One mecanum wheel consists of nine free rollers between two flanges. This is the flange on the outside of a right-hand wheel.

Datum: the axle is z, outward; z = 0 is the wheel's middle plane; roller 1 lies on +x.

- Rollers: 40° apart, centred at 24.8 mm radius and tilted 45°; their outer ends lean anticlockwise seen from outside. Steel pins 2 × 30 mm. Barrels 25 mm long, 11.4 mm thick in the middle and 8.6 at the ends. Cores 25.4 mm long, with 0.45 mm end play.
- Tread radius 30.5 mm; only rollers may touch the floor.
- Inner flange: meets this one at z = 0 and already holds the pins at their angle. Four 2.2 mm tapping screws come from it at 13 mm radius, at 45°, 135° and so on, to z = 5.5. It has 2.2 mm holes at (11, 0) and (−9.5, 0).
- Hub cap: 29.4 mm disc, back at z = 9.3, 2 mm peg at (7.5, 0).
- 2.2 mm hub screw on the axle.
- Load: 5 N at the tread, 0.08 N·m.
- Room: z up to 20.
- 6,000 a year.

Nine tilted pin seats in one piece, 6,000 times a year, call for a mould. ABS is stiff enough for 5 N and moulds with a clean face. To keep the tool to two plates, every seat opens toward the middle plane and draws straight, although the pins lie at 45°.

Each pin's end sits in a lobe. The lobes reach 29.7 mm radius, 0.8 below the tread. The slots have 0.15 mm of play, and their mouths widen by 0.6 mm a side, so that they find all nine standing pins at once. The barrels' seats widen as the barrels do and clear them by 0.7 mm.

Small pockets hollow the lobes, and a ring groove thins the rim behind them, against sink marks. Four 5 mm bosses have 1.6 mm pilots for the screws. Two dowels enter the inner flange's holes; their unlike radii let the wheel close one way only. A web 2.3 mm thick carries the hub cap in a 29.7 mm bore.

The part in CadQuery (millimetres):

```python
"""Outer flange right."""

import math
import cadquery as cq

WHEEL_R = 30.5
ROLLERS, ROLLER_ANGLE = 9, 45
ROLLER_PITCH_R = 24.8
ROLLER_L, ROLLER_END_R = 25, 4.3
CORE_L = 25.4
END_PLAY = 0.45
SEAT_GAP, SEAT_MOUTH = 0.7, 2  # between the tyre's end and the flange; from the roller's middle to where its seat begins
PIN_D = 2
PIN_L = 30
PIN_PLAY = 0.15
PIN_LEAD_IN = 0.6
LOBE_ROWS = [  # height over the middle plane, then (degrees from the roller's middle, radius) round one lobe
    (7, [(11, 19.3), (22, 21.6), (24, 25), (26.3, 27), (29.7, 26.3), (34, 22.7), (42, 19.7)]),
    (8.5, [(11, 20.2), (19, 23.2), (20.2, 27.2), (24, 28.9), (29.5, 27.8), (35.5, 24), (43, 20.9)]),
    (10.2, [(11, 21.5), (15.5, 24.6), (17, 28.2), (22, 29.6), (29, 28.5), (37, 25.2), (44, 22.2)]),
    (12, [(11, 22.6), (13.6, 25.2), (15.6, 28.2), (21, 29.7), (28.5, 28.7), (37.5, 25.7), (45, 23.2)]),
    (13.5, [(11, 22), (14.2, 24.4), (16.5, 27.2), (21.4, 28.8), (28.3, 27.9), (36.5, 25), (44, 22.5)]),
    (14.5, [(11, 20.8), (16, 22.8), (18.8, 25.4), (23, 26.9), (28, 26.3), (34.8, 23.8), (42.5, 21.2)]),
    (15, [(11, 19.8), (18.5, 20.8), (21.8, 22.6), (25, 23.8), (28.4, 23.5), (33.4, 21.9), (41.5, 20.1)]),
]
RIM_FOOT, RIM_WIDEST, RIM_FACE = LOBE_ROWS[0][0], LOBE_ROWS[3][0], LOBE_ROWS[-1][0]
LOBE_CORE = (21.9, 32, 4.8, 3, 12.8)  # pocket under each lobe: radius, degrees, length, width, top
DRUM_R, WALL = 16.6, 1.8
DISH_R, DISH_Z, CAP_R = 19, 13.6, 14.7
CAP_SEAT = 9.3
BOSS_R, BOSS_D, DOWEL_D = 13, 5, 2
DOWEL_SPOTS = [(11, 0), (-9.5, 0)]  # unlike, so that the flanges close one way only
CAP_PEG_R = 7.5
HUB_BORE, MOULDED_PLAY = 2.5, 0.2  # play between two moulded pieces
MOULD_DRAFT, PIN_DRAFT, ROOT_R = 1, 0.7, 0.5


def outline(corners):
    """A sketch through corners (x, y) or (x, y, radius)."""
    sketch = cq.Sketch().polygon([c[:2] for c in [*corners, corners[0]]])
    for x, y, radius in (c for c in corners if len(c) > 2):
        sketch = sketch.reset().vertices(cq.selectors.NearestToPointSelector((x, y, 0))).fillet(radius)
    return sketch.reset()


def turned(profile):
    """The solid that (radius, z) corners sweep about z."""
    return cq.Workplane("XZ").placeSketch(outline(profile)).revolve(360, (0, 0, 0), (0, 1, 0))


def lobed(z, lobe):
    """The rim's outline at one height."""
    points = []
    for k in range(ROLLERS):
        for degrees, r in lobe:
            angle = math.radians(degrees + k * 360 / ROLLERS)
            points.append(cq.Vector(r * math.cos(angle), r * math.sin(angle), z))
    return cq.Wire.assembleEdges([cq.Edge.makeSpline(points, periodic=True, parameters=list(range(len(points) + 1)))])


def roller_place(k):
    turn = cq.Location((0, 0, 0), (0, 0, 1), k * 360 / ROLLERS)
    return turn * cq.Location((ROLLER_PITCH_R, 0, 0), (1, 0, 0), -ROLLER_ANGLE)


def at_each_lobe(body):
    turns = [cq.Location((0, 0, 0), (0, 0, 1), k * 360 / ROLLERS) for k in range(ROLLERS)]
    return cq.Workplane().newObject([body.val().moved(turn) for turn in turns])


def pin_socket():
    """The slot in a lobe that takes a pin's end. It is open along the axle, so the mould draws straight
    and the two flanges trap the pin, and its mouth widens on all three sides."""
    half, lean = (PIN_D + PIN_PLAY) / 2, math.radians(ROLLER_ANGLE)

    def spot(along, across):
        return (along * math.sin(lean) - across * math.cos(lean), along * math.cos(lean) + across * math.sin(lean))

    tip = PIN_L / 2 + PIN_PLAY
    mouth, roof, heel = spot(CORE_L / 2 - 1, half), spot(tip, half), spot(tip, -half)
    foot = RIM_FOOT - 1
    slot = (
        cq.Workplane("YZ", origin=(ROLLER_PITCH_R - PIN_D, 0, 0))
        .polyline([mouth, roof, heel, (heel[0] + 2 * PIN_LEAD_IN, foot), (mouth[0], foot)])
        .close()
        .extrude(2 * PIN_D)
    )
    throat, flare = -PIN_D / 4, -PIN_D / 4 - 2 * PIN_LEAD_IN
    side = [(half + PIN_LEAD_IN, -PIN_L / 2), (half + PIN_LEAD_IN, flare), (half, throat), (half, PIN_D)]
    walls = (
        cq.Workplane(cq.Plane(roller_place(0) * cq.Location((0, 0, 0), (0, 0, 1), 180)))
        .polyline([*side, *[(-x, y) for x, y in reversed(side)]])
        .close()
        .extrude(PIN_L)
    )
    return slot.intersect(walls)


def lobe_pocket():
    radius, degrees, length, width, top = LOBE_CORE
    return (
        cq.Workplane("XY", origin=(radius, 0, RIM_FOOT - 1))
        .slot2D(length, width)
        .extrude(top - RIM_FOOT + 1, taper=3)
        .rotate((0, 0, 0), (0, 0, 1), degrees)
    )


def roller_seats():
    """Room for the rollers' ends, open toward the middle plane. Each widens from its end face as the barrel does."""
    def section(r, z):
        return (
            cq.Workplane("XY", origin=(0, 0, z))
            .moveTo(r, 0)
            .threePointArc((0, -r), (-r, 0))
            .lineTo(-r - 0.15, r)
            .lineTo(r + 0.15, r)
            .close()
            .val()
        )

    end, r = (CORE_L + END_PLAY) / 2, ROLLER_END_R + SEAT_GAP
    swell = 2 * (WHEEL_R - ROLLER_PITCH_R - ROLLER_END_R) / (ROLLER_L / 2)
    seat = cq.Solid.makeLoft([section(r + swell * (end - SEAT_MOUTH), SEAT_MOUTH), section(r, end)], True)
    return cq.Workplane().newObject([seat.moved(roller_place(k)) for k in range(ROLLERS)])


def rim():
    """The nine-lobed ring of a right-hand wheel's flanges."""
    ring = cq.Workplane(obj=cq.Solid.makeLoft([lobed(z, lobe) for z, lobe in LOBE_ROWS]))
    return ring.cut(roller_seats()).cut(at_each_lobe(pin_socket())).cut(at_each_lobe(lobe_pocket()))


def post(radius, height):
    """A drafted boss that stands on z = 0 and blends into the web at its root."""
    root = radius + height * math.tan(math.radians(MOULD_DRAFT))
    foot = root + ROOT_R + 0.1
    return turned([(0, 0), (radius, 0), (root, height, ROOT_R), (foot, height), (foot, height + 0.3), (0, height + 0.3)])


def cored(radius, height):
    """The hole that a core pin leaves; it widens toward z = 0."""
    return cq.Workplane(obj=cq.Solid.makeCone(radius + height * math.tan(math.radians(PIN_DRAFT)), radius, height))


def make_outer_flange_right():
    bore = CAP_R + 0.15
    flange = rim()
    flange = flange.cut(turned([(0, CAP_SEAT), (bore, CAP_SEAT, ROOT_R), (bore + 0.1, DISH_Z, 0.5), (DISH_R, RIM_FACE + 0.05),
                                (DISH_R, RIM_FACE + 1), (0, RIM_FACE + 1)]))
    flange = flange.cut(turned([(DRUM_R + 0.1, RIM_FOOT - 1), (DRUM_R + 1.7, RIM_FOOT - 1), (DRUM_R + 1.5, RIM_WIDEST - 0.4, ROOT_R),
                                (DRUM_R + 0.3, RIM_WIDEST - 0.4, ROOT_R)]))  # coring
    flange = flange.union(turned([(DRUM_R - WALL + 0.2, 0), (DRUM_R - 0.1, 0), (DRUM_R + 0.05, RIM_FOOT), (DRUM_R + 0.05, RIM_FOOT + 0.3),
                                  (DRUM_R - WALL - 1, RIM_FOOT + 0.3), (DRUM_R - WALL - 1, RIM_FOOT), (DRUM_R - WALL, RIM_FOOT, ROOT_R + 0.2)]))
    flange = flange.union(post(3, RIM_FOOT))
    for degrees in (45, 135, 225, 315):
        angle = math.radians(degrees)
        spot = (BOSS_R * math.cos(angle), BOSS_R * math.sin(angle), 0)
        flange = flange.union(post(BOSS_D / 2, RIM_FOOT).translate(spot))
        flange = flange.cut(cored(0.8, RIM_FOOT).translate(spot))  # pilots for the screws
    for x, y in DOWEL_SPOTS:
        flange = flange.union(post(DOWEL_D / 2 + 0.5, RIM_FOOT).translate((x, y, 0)))
        dowel = cq.Workplane(obj=cq.Solid.makeCone(DOWEL_D / 2 - 0.2, DOWEL_D / 2, 2))
        flange = flange.union(dowel.translate((x, y, -2)))  # dowels that clock the inner flange
    flange = flange.cut(cored(HUB_BORE / 2, CAP_SEAT))
    peg_hole = (
        cq.Workplane("XY", origin=(CAP_PEG_R, 0, RIM_FOOT))
        .circle((DOWEL_D + MOULDED_PLAY) / 2)
        .extrude(CAP_SEAT - RIM_FOOT)
    )
    return flange.cut(peg_hole)  # takes the hub cap's peg


result = make_outer_flange_right()
```
